- Job: two of these, set face to face, hold two sections of a robot arm together. A technician must be able to open the joint with a hand tool.
- Datum: the plane where the sections meet.
- Each section ends in a flange of Ø92. Its rim is 2.5 mm thick; behind it a 15° flank falls to a neck of Ø84. A shoulder of Ø116 follows 6.5 mm from the datum. At three of an arm's five such joints, one of the two sections has instead a Ø92 collar 6.15 mm from the datum and, round it, a PTFE wear ring at 6.45 mm, against which a Ø116 housing turns.
- The flanges touch between Ø72 and Ø92.
- Outside the clamp goes a rubber band with a 2 mm wall, which may stand at most 1 mm proud of the shoulders.
- Load: 284 N m of bending or twist in a sudden stop.
- Rental use, so it is opened often.
- 6,000 a year.

A wedge turns a small screw force into a large closing force. Each half carries one M5 clearance hole and one M5 thread, so both halves are the same piece. At 4 N m a screw pulls about 4 kN, and the 15° flanks make of it π x 4/tan(15° + 8.5°) = 29 kN. Keeping the joint shut under 284 N m takes 2 x 284/0.041 = 14 kN. In twist the faces' friction holds about 180 N m; the flanks must hold the rest, to be tested.

The halves are turned as one ring, then parted with a 1 mm gap, so they pull onto the flanks before they meet. The ring is 12 mm wide, half a millimetre clear of each shoulder but only 0.15 mm clear of the collar at a turning joint, so it must not grow wider. It is Ø113 outside, which leaves the band 0.5 mm proud. The screw seats are open to the outside for the key.

I choose 7075 because the threads are used often, and because the lips bend at about 100 MPa under full closing force.

The part in CadQuery (millimetres):

```python
"""Wide clamp half."""

import math
import cadquery as cq

R, FLANGE = 58, 46
CLAMP_W, CLAMP_GAP, CLAMP_LUG, CLAMP_SCREW, CLAMP_SEAT = 12, 1, 5, 16, 9
FLANGE_T = 2.5
FLANK = 4
FLANK_ANGLE = 15
FLANK_RISE = FLANK * math.tan(math.radians(FLANK_ANGLE))
NECK, CLAMP, SCREW = FLANGE - FLANK, R - 1.5, FLANGE + 5
PITCH = {5: 0.8}
CLEAR = {5: 5.5}
CHAMFER = 0.4


def tapped(d, depth, origin):
    """A blind thread along +y from origin, with the core hole running on."""
    plane = cq.Workplane("XZ", origin=origin)
    thread = plane.circle(d / 2).extrude(-depth)
    core = plane.circle((d - PITCH[d]) / 2).extrude(-(depth + 2 * PITCH[d]))
    return thread.union(core)


def clamp_outline():
    half, r = CLAMP_W / 2, NECK + 0.5
    flank = lambda radius: FLANGE_T + FLANK_RISE * (FLANGE - radius) / FLANK
    root = FLANGE + 0.3
    return [
        (r, -half),
        (CLAMP - CHAMFER, -half),
        (CLAMP, -half + CHAMFER),
        (CLAMP, half - CHAMFER),
        (CLAMP - CHAMFER, half),
        (r, half),
        (r, flank(r)),
        (root, flank(root)),
        (root, -flank(root)),
        (r, -flank(r)),
    ]


half = cq.Workplane("XZ").polyline(clamp_outline()).close().revolve(360, (0, 0), (0, 1))
half = half.cut(
    cq.Workplane("XZ", origin=(0, CLAMP_GAP / 2, 0)).rect(2 * R, 2 * CLAMP_W).extrude(R)
)

# screw seat, open to the outside, and its clearance hole
lug = cq.Workplane("XZ", origin=(SCREW, CLAMP_LUG, 0))
seat = lug.circle(CLAMP_SEAT / 2).extrude(-R).union(
    lug.center(CLAMP_SEAT / 2, 0).rect(CLAMP_SEAT, CLAMP_SEAT).extrude(-R)
)
half = half.cut(seat).cut(lug.circle(CLEAR[5] / 2).extrude(CLAMP_LUG))

half = half.cut(tapped(5, CLAMP_SCREW - CLAMP_LUG + 1, (-SCREW, CLAMP_GAP / 2, 0)))

result = half
```
